- Pivot of a folding drone arm. It stands still in a fork while the arm turns on it by hand.
- Measured from the hinge's middle plane, along the pin: the fork's two bosses run from 30.7 to 42.9 mm on either side, with reamed 12 mm holes.
- The arm's two plain bushes, 12 mm bore, run from 17.5 to 29.5 mm on either side.
- Full thrust is 490 N, acting 759 mm out along the arm. If the hinge took the whole moment, the bushes would load the pin with 7.9 kN each, in opposite directions.
- A dealer must be able to take the pin out with hand tools. It must not squeeze the fork.
- Rain, dust and pesticide.
- Four per aircraft, 50,000 aircraft a year.

Bending sizes this pin. Bush and boss centres are 13.3 mm apart, and each boss reacts 7.9 × 47 / 73.6 = 5.05 kN, so the moment is 67 N m. On an 11.96 mm shank that is about 400 MPa. Hardened 420 stainless carries it easily and resists the weather.

At 200,000 a year the blank is cold headed in one blow, then tapped, hardened, ground and passivated. The shank's 0.04 mm undersize lets it slide through the reamed holes.

A 17 mm head, 3 mm high, stops it at one end. The other end has an M8 thread 12.5 mm deep, for a screw whose head retains the pin. The shank is 86 mm long and the bosses span 85.8 mm, so the screw tightens on the pin and leaves the fork 0.2 mm free. A 0.5 mm chamfer leads it in.

Two flats on the head, 14 mm across, let an open-ended spanner hold the pin while the screw is turned. A plain round head would miss the dealer's need: the shank is loose in the fork, so the pin could turn with the screw and nothing would give a tool a hold on it. The heading die forms the flats in the same blow, and they still leave 1 mm of head beyond the hole on either side.

The model, in OpenSCAD:

```openscad
// Hinge pin.

$fn = 96;

PITCH = 1.25;  // M8, ISO 261
LUG_HALF = 42.9;
HINGE_D = 12;
PIN_PLAY = 0.04;
PIN_HEAD = [2.5, 3];
HEAD_FLATS = 14;  // across the head, for an open-ended spanner
HINGE_PIN_LONG = 2 * LUG_HALF + 0.2;
THREAD_D = 8;
THREAD_LONG = 12.5;

// A drilled hole with its point, along -z; the thread is drawn at the major diameter.
module tapped(size, length, pitch) {
    r = (size - pitch) / 2;
    depth = length + 2 * pitch;
    rotate_extrude()
        polygon([
            [0, 1], [size / 2, 1],
            [size / 2, -length], [r, -length],
            [r, -depth], [0, -depth - 0.6 * r]
        ]);
}

module pin_blank(size, length) {
    d = size - PIN_PLAY;
    head_r = size / 2 + PIN_HEAD[0];
    head_h = PIN_HEAD[1];
    rotate_extrude()
        polygon([
            [0, -length / 2], [d / 2 - 0.5, -length / 2],
            [d / 2, 0.5 - length / 2], [d / 2, length / 2],
            [head_r, length / 2], [head_r, length / 2 + head_h - 1],
            [head_r - 1, length / 2 + head_h], [0, length / 2 + head_h]
        ]);
}

module hinge_pin() {
    difference() {
        intersection() {
            pin_blank(HINGE_D, HINGE_PIN_LONG);
            // wider than the shank, so it trims only the head
            cube([HEAD_FLATS, 2 * HINGE_D, 2 * HINGE_PIN_LONG], center = true);
        }
        translate([0, 0, -HINGE_PIN_LONG / 2])
            rotate([180, 0, 0])
                tapped(THREAD_D, THREAD_LONG, PITCH);
    }
}

hinge_pin();
```
